Design the part that carries a 1.3 kg transfer switch on a cabinet panel, 30,000 a year, earthed and in dry air; a hand may pull with 50 N at 115 mm from the panel. From its centre (x across, y up), it meets four M6 panel bolts at x ±64, y ±61, and two breakers centred on x ±53, y -2, which slide in from the sides on feet for 35 mm rail (recess 35.4 wide, 5 deep) and take 2.9 mm screws from the panel side at y -29 and 25. On the front it also takes M3 screws for a motor bridge (x ±18, y -45.5 and 23.5) and for a cover (x ±39.5, y -13 and 9), an M6 x 8 earth screw with a 16 mm² lug at (-45, 50.5), and a tie for wires at (±25, 39), all within 160 x 150 mm.

Everything screws to one level, and some screws come from behind, so the sheet is folded into a deck 11 mm high. That leaves 9.5 mm under it for screw heads, and the earth screw's tip stays 3.5 mm off the panel. The pull puts 50 x 115 / 122 = 47 N on the upper two bolts, which 1.5 mm DC01 takes easily.

A progressive die does it all in one strip. It lances four lips, whose outer edges lie 35 mm apart as on a rail; they stand 4.9 mm above the deck, 0.1 less than the feet are deep, so the breakers sit flat on the deck. Small bridges for cable ties are lanced too.

Plain sheet would give M3 three turns of thread. Drawn collars make it 2.8 mm, over five turns, and 3.3 mm for M6. The earth screw sits on a flat ear that runs past the bend, as its washer would overhang the deck's edge. Black powder coat, with threads and earth masked.

The part in FreeCAD (millimetres):

```python
"""Base."""

import FreeCAD as App
import Part
from FreeCAD import Vector

SHEET, BEND = 1.5, 0.8
BASE_W, BASE_L, RISER_Y, DECK = 148, 137, 54.6, 11
FIXING = (128, 122)  # slots for M6
RAIL_W, RAIL_TROUGH, RAIL_H, LIP_X, LIP_W = 35, 27, 5, 54, 17  # lanced lips with the sizes of a 35 mm DIN rail
LIP_TOP = DECK + RAIL_H - 0.1  # the lips guide the breakers, which are screwed flat on the deck
EARTH, EAR_W, EAR_END = (-45, 50.5), 13, 57  # M6 earth screw on a flat ear, for a lug of 16 mm2
COLLARS = {3: 1.3, 6: 1.8}  # every thread of the deck lies in a drawn collar
AXIS_Y = -11  # handle, cam and motor
BRIDGE_SCREWS = [(x, AXIS_Y + y) for x in (-18, 18) for y in (-34.5, 34.5)]
DECK_TIE, TIE_BRIDGE = (25, 39), (16, 5, 2.8)  # lanced from the deck: length, width, height
POLE_Y = -2
BREAKER_X = 53
FOOT_SCREW, LUGS, LUG_X = 27, (-11, 11), 39.5  # screws that hold a breaker and the cover down


def box(x0, x1, y0, y1, z0, z1):
    return Part.makeBox(abs(x1 - x0), abs(y1 - y0), abs(z1 - z0), Vector(min(x0, x1), min(y0, y1), min(z0, z1)))


def rods(d, z0, z1, centres):
    return [Part.makeCylinder(d / 2, z1 - z0, Vector(x, y, z0)) for x, y in centres]


def slot(x, y, length, width, height):
    """Upright slot along X, with its overall length."""
    r, c = width / 2, (length - width) / 2
    a, b = Vector(x - c, y - r, 0), Vector(x + c, y - r, 0)
    d, e = Vector(x + c, y + r, 0), Vector(x - c, y + r, 0)
    wire = Part.Wire([
        Part.LineSegment(a, b).toShape(),
        Part.Arc(b, Vector(x + c + r, y, 0), d).toShape(),
        Part.LineSegment(d, e).toShape(),
        Part.Arc(e, Vector(x - c - r, y, 0), a).toShape(),
    ])
    return Part.Face(wire).extrude(Vector(0, 0, height))


def strip(points, thickness, radius, width):
    """Sheet bent along a centre line in YZ, with this inside radius."""
    axis = Vector(1, 0, 0)
    points = [Vector(-width / 2, y, z) for y, z in points]
    normals = [axis.cross((b - a).normalize()) for a, b in zip(points, points[1:])]
    sides, starts, ends = [], [], []
    for offset in (-thickness / 2, thickness / 2):
        side = []
        start = points[0] + normals[0] * offset
        starts.append(start)
        for corner, n0, n1 in zip(points[1:-1], normals, normals[1:]):
            turn = radius + thickness / 2
            if axis.dot(n0.cross(n1)) < 0:
                turn = -turn
            middle = (n0 + n1).normalize()
            centre = corner + middle * (turn / middle.dot(n0))
            p, q, r = [centre + n * (offset - turn) for n in (n0, middle, n1)]
            side += [Part.LineSegment(start, p).toShape(), Part.Arc(p, q, r).toShape()]
            start = r
        end = points[-1] + normals[-1] * offset
        ends.append(end)
        side.append(Part.LineSegment(start, end).toShape())
        sides.append(side)
    first, last = Part.LineSegment(*starts).toShape(), Part.LineSegment(*ends).toShape()
    wire = Part.Wire(sides[0] + [last] + sides[1][::-1] + [first])
    return Part.Face(wire).extrude(Vector(width, 0, 0))


def deck_ties():
    return [(side * DECK_TIE[0], DECK_TIE[1]) for side in (-1, 1)]


def base_threads():
    return {3: BRIDGE_SCREWS + lug_screws(), 6: [EARTH]}


def lug_screws():
    return [(x, POLE_Y + y) for x in (-LUG_X, LUG_X) for y in LUGS]


def foot_screws():
    return [(x, POLE_Y + y) for x in (-BREAKER_X, BREAKER_X) for y in (-FOOT_SCREW, FOOT_SCREW)]


deck, foot, riser = DECK - SHEET / 2, SHEET / 2, RISER_Y - SHEET / 2
root, lip = (RAIL_TROUGH - SHEET) / 2, LIP_TOP - SHEET / 2
length, width, height = TIE_BRIDGE
ramp = [(length / 2 - height, deck + height), (length / 2, deck), (length / 2 + SHEET, deck)]

base = strip([(-BASE_L / 2, foot), (-riser, foot), (-riser, deck), (riser, deck), (riser, foot), (BASE_L / 2, foot)],
             SHEET, BEND, BASE_W)
corners = [e for e in base.Edges if e.BoundBox.ZLength > SHEET / 2 and abs(e.CenterOfMass.y) > FIXING[1] / 2]
base = base.makeChamfer(3.5, corners)

cuts = rods(3.2, 0, DECK, foot_screws())
for x in (-1, 1):
    for y in (-1, 1):
        cuts.append(slot(x * FIXING[0] / 2, y * FIXING[1] / 2, 10, 6.5, DECK))
        # windows from which the lips rise
        cuts.append(box(x * (LIP_X - LIP_W / 2 - 2), x * (LIP_X + LIP_W / 2 + 2),
                        POLE_Y + y * (root - 3), POLE_Y + y * (root + 10.2), 0, DECK))
cuts.append(box(EARTH[0] - EAR_W / 2 - 2, EARTH[0] + EAR_W / 2 + 2, EARTH[1], BASE_L, 0, DECK))
for x, y in deck_ties():
    cuts.append(box(x - width / 2, x + width / 2, y - length / 2, y + length / 2, 0, DECK))
base = base.cut(cuts)

ear = box(EARTH[0] - EAR_W / 2, EARTH[0] + EAR_W / 2, EARTH[1], EAR_END, DECK - SHEET, DECK)
base = base.fuse(ear).removeSplitter()
for d, places in base_threads().items():
    base = base.fuse(rods(d + SHEET, DECK - SHEET - COLLARS[d], DECK, places)).removeSplitter()
    base = base.cut(rods(d, 0, DECK, places))

lanced = []
for y in (-1, 1):
    rail = strip([(y * (root - 4), deck), (y * root, deck), (y * root, lip), (y * RAIL_W / 2, lip)], SHEET, BEND, LIP_W)
    lanced += [rail.translated(Vector(x, POLE_Y, 0)) for x in (-LIP_X, LIP_X)]
# tie bridges
bridge = strip([(-y, z) for y, z in ramp[::-1]] + ramp, SHEET, 0.2, width)
lanced += [bridge.translated(Vector(x, y, 0)) for x, y in deck_ties()]
base = base.fuse(lanced).removeSplitter()

result = base
Part.show(result)
```
